Inside a moulded case, 50.8 × 36.8 mm within its 1.6 mm walls, goes the circuit board that steers a quadcopter. It rests on four posts 45 × 30.5 mm apart and is held by 2.2 mm screws. Five side-entry sockets, 4.05 mm deep, must have their mouths level with the case's outside. From the case's centre the mouths are at x = -26.9 mm with y = -7.2 (four poles, 8.25 mm wide) and y = 7.2 (five, 9.5 mm); at x = 26.9 mm with y = -7.2 (five) and y = 6.8 (six, 10.75 mm); and at y = 19.9 mm with x = 11 (seven, 12 mm). Users plug leads in by hand. The yearly number is 1,000.

A plain rectangle that fits the case can't carry the sockets. At 49.6 × 35.6 mm the board has 0.6 mm of room to each wall, but its edge lies 2.1 mm behind the mouths, so half of each socket would hang in the air just where a plug pushes.

I therefore let five tongues run out through openings in the wall. Each is 1.4 mm wider than its socket and reaches 0.6 mm beyond the mouth, so the socket is supported and soldered over its whole depth. Every tongue follows its own pole count.

Four 2.4 mm holes on 45 × 30.5 mm clear the screws and leave at least 1.1 mm of board to the edge. All corners of the outline have a 0.8 mm radius. The board is 1.6 mm FR4, made as a printed circuit board and routed to shape.

The part in CadQuery (millimetres):

```python
"""Flight board."""

import cadquery as cq

PILOT_CLEAR = 2.4
CASE_L = 54
CASE_W = 40
FC_BOARD = (49.6, 35.6, 1.6)
FC_HOLES = (45, 30.5)
GH_SOCKET = (4.05, 9.5, 4.25)
GH_PITCH = 1.25
GH_TONGUE = (0.6, 1.4)
PORT_X, PORT_Y = CASE_L / 2 - 0.1, CASE_W / 2 - 0.1  # the sockets' mouths are flush with the wall
FC_SOCKETS = ((-PORT_X, -7.2, 180), (-PORT_X, 7.2, 180), (PORT_X, -7.2, 0), (11, PORT_Y, 90))  # mouth x, y, and the way it faces
NAV_SOCKET = (PORT_X, 6.8, 0)  # for a satellite receiver with its own compass
SENSE_POLES, SIGNAL_POLES, NAV_POLES, THROTTLE_POLES = 4, 5, 6, 7
FC_POLES = (SENSE_POLES, SIGNAL_POLES, SIGNAL_POLES, THROTTLE_POLES)  # cells, radio, power, throttle


def facing(x, y, angle):
    return cq.Location((x, y, 0), (0, 0, 1), angle)


def gh_width(poles):
    return GH_SOCKET[1] + (poles - SIGNAL_POLES) * GH_PITCH


GH_PORTS = [(facing(*socket), poles) for socket, poles in zip((*FC_SOCKETS, NAV_SOCKET), (*FC_POLES, NAV_POLES))]

beyond, beside = GH_TONGUE
board = cq.Workplane("XY").rect(*FC_BOARD[:2]).extrude(FC_BOARD[2])
for place, poles in GH_PORTS:  # tongues carry the sockets out through the cover's wall
    tongue = (
        cq.Workplane(cq.Plane(place))
        .center(beyond - GH_SOCKET[0] / 2, 0)
        .rect(GH_SOCKET[0], gh_width(poles) + beside)
        .extrude(FC_BOARD[2])
    )
    board = board.union(tongue)
board = board.edges("|Z").fillet(0.8)
board = (
    board.faces(">Z")
    .workplane(origin=(0, 0, 0))
    .rarray(*FC_HOLES, 2, 2)
    .hole(PILOT_CLEAR)
)

result = board
```
